Background: each rotor of a quadcopter is driven by a small motor through one pair of gears. This part holds motor and rotor shaft at their right distance. 400,000 a year.

From the rotor's axis (outward positive) and the ground, in mm:
- Motor: 7 across, 20 long, at -14.2, lower face at 43.8. Its pinion, 4.6 across, hangs below. It gives off up to 2 W.
- Two bushes: body 3 × 2, flange 4. The flanges rest at 44.8, facing down, and at 66.2, facing up.
- Lower shell: 2.45 spigots at -25 and +15.5, with shoulders at 52.5.
- Upper shell: 3.4 bosses press down at 53.5 over both spigots, and a 4.4 sleeve surrounds the top bush from 64.3 up. The shells' scatter must not bend the part.
- Gear wheel: 25.2 across, the top of its teeth at 42.5. Its hub, 3.2 across, rises to 44.15 and pushes the thrust into the lower bush's flange.
- Rotor thrust: 0.4 N upward. Humid air, up to 40 °C.

The gears depend on the 14.2 mm between motor and shaft, so both sit in one moulding. PP with 30% glass takes up hardly any water and keeps its grip when the motor is warm.

A plate 1 mm thick joins two eyes, which press onto the spigots with 0.05 mm of interference and are clamped by the bosses. Above each eye stand two flared cheeks. They leave a boss 0.3 mm of play across the arm and full freedom along it, so the bosses don't force the part sideways.

The motor's pocket grips 8 mm of the can, 0.07 mm tight, below a tapered mouth. A 5.9 mm hole in its floor lets the pinion through.

The bearing tube is 4.3 mm across at both ends, with a bush seat in each. Thrust pushes the lower bush's flange against the tube and not out of it. Thin ribs under the plate stiffen the span to the motor and to the outer eye.

The model, in CadQuery:

```python
"""Motor carrier. Holds the motor and both bushes at their centres; two shell screws clamp its eyes. It is glass-filled, so that damp and the motor's heat don't open its pocket.
X runs outward along the arm from the middle of the craft, with the rotor's axis at 104.5; Z is the height above the ground."""

import math
import cadquery as cq

ROTOR_R = 104.5
PIN_DRAFT = 0.7
BOSS_D = 3.4
EYE_D = 2.4
EYE_OUTER_D = 5.2
CHEEK_H, CHEEK_PLAY, CHEEK_FLARE = 0.9, 0.3, 10
EYE_Z = 52.5
BOSS_FOOT = 53.5
STEM_SCREW_X = 79.5
POD_SCREW_X = 120
MODULE = 0.4
WHEEL_TEETH = 62
PINION_TEETH = 9
CENTRES = MODULE * (WHEEL_TEETH + PINION_TEETH) / 2
MOTOR_D = 7
MOTOR_Z = 43.8
MOTOR_GRIP = 8
BUSH_D = 3
BUSH_L = 2
TUBE_D = 4.3
TUBE_FOOT = 44.8
TUBE_TOP = 66.2
MOTOR_X = ROTOR_R - CENTRES
CARRIER_WALL = 0.8
BUSH_PRESS = 0.03
MOTOR_PRESS = 0.07


def post(points, z0, z1, d, draft=PIN_DRAFT):
    """Round posts or pins along Z, d across at z1 and growing toward z0 by the draft."""
    root = d + 2 * abs(z1 - z0) * math.tan(math.radians(draft))
    places = cq.Workplane("XY", origin=(0, 0, z0)).pushPoints(points)
    if not draft:
        return places.circle(d / 2).extrude(z1 - z0)
    cone = cq.Solid.makeCone(root / 2, d / 2, abs(z1 - z0), dir=cq.Vector(0, 0, z1 - z0))
    return places.eachpoint(lambda loc: cone.moved(loc), True)


def drafted(z0, z1, length, width, draft=PIN_DRAFT):
    """A block along Z, length by width at z1 and growing toward z0 by the draft."""
    more = abs(z1 - z0) * math.tan(math.radians(draft))
    return (
        cq.Workplane("XY", origin=(0, 0, z0))
        .rect(length + 2 * more, width + 2 * more)
        .workplane(offset=z1 - z0)
        .rect(length, width)
        .loft(ruled=True)
    )


def rib(places, z0, z1, length, width, draft=PIN_DRAFT):
    """Ribs, pads or pockets along Z."""
    block = drafted(z0, z1, length, width, draft).val()
    return cq.Workplane("XY").pushPoints(places).eachpoint(lambda loc: block.moved(loc), True)


motor, shaft, eyes = [(MOTOR_X, 0)], [(ROTOR_R, 0)], [(STEM_SCREW_X, 0), (POD_SCREW_X, 0)]
carrier = (
    cq.Workplane("XY", origin=((STEM_SCREW_X + POD_SCREW_X) / 2, 0, EYE_Z))
    .rect(POD_SCREW_X - STEM_SCREW_X, 3)
    .extrude(BOSS_FOOT - EYE_Z)
    .union(post(eyes, EYE_Z, BOSS_FOOT + CHEEK_H, EYE_OUTER_D, draft=0))
    .union(post(motor, BOSS_FOOT, MOTOR_Z - CARRIER_WALL, MOTOR_D + 2 * CARRIER_WALL - 0.1))
)
for end in (TUBE_FOOT, TUBE_TOP):
    carrier = carrier.union(post(shaft, BOSS_FOOT, end, TUBE_D))
carrier = (
    carrier
    .union(rib([((MOTOR_X + ROTOR_R) / 2, 0)], EYE_Z, TUBE_FOOT + 2.5, CENTRES, CARRIER_WALL - 0.1))
    .union(rib([((ROTOR_R + POD_SCREW_X - 3) / 2, 0)], EYE_Z, EYE_Z - 2.5, POD_SCREW_X - 3 - ROTOR_R, CARRIER_WALL))
    # Each eye sits on a spigot of the lower shell. A boss of the upper one lies between its flared cheeks, free along the arm, where only the upper shell's sleeve round the top bush locates
    .cut(post(eyes, EYE_Z, BOSS_FOOT, EYE_D, draft=0))
    .cut(rib(eyes, BOSS_FOOT + CHEEK_H, BOSS_FOOT, EYE_OUTER_D, BOSS_D + CHEEK_PLAY, draft=CHEEK_FLARE))
    # Motor pocket, with a tapered mouth and a floor that the pinion passes
    .cut(post(motor, BOSS_FOOT, MOTOR_Z + MOTOR_GRIP, MOTOR_D - MOTOR_PRESS, draft=6))
    .cut(post(motor, MOTOR_Z + MOTOR_GRIP, MOTOR_Z, MOTOR_D - MOTOR_PRESS, draft=0))
    .cut(post(motor, MOTOR_Z, MOTOR_Z - CARRIER_WALL, 5.9, draft=0))
)
# Bush seats
for end, way in ((TUBE_FOOT, 1), (TUBE_TOP, -1)):
    carrier = (
        carrier
        .cut(post(shaft, end, end + way * (BUSH_L + 0.3), BUSH_D - BUSH_PRESS, draft=0))
        .cut(post(shaft, end, BOSS_FOOT, BUSH_D - 0.35))
    )

result = carrier
```
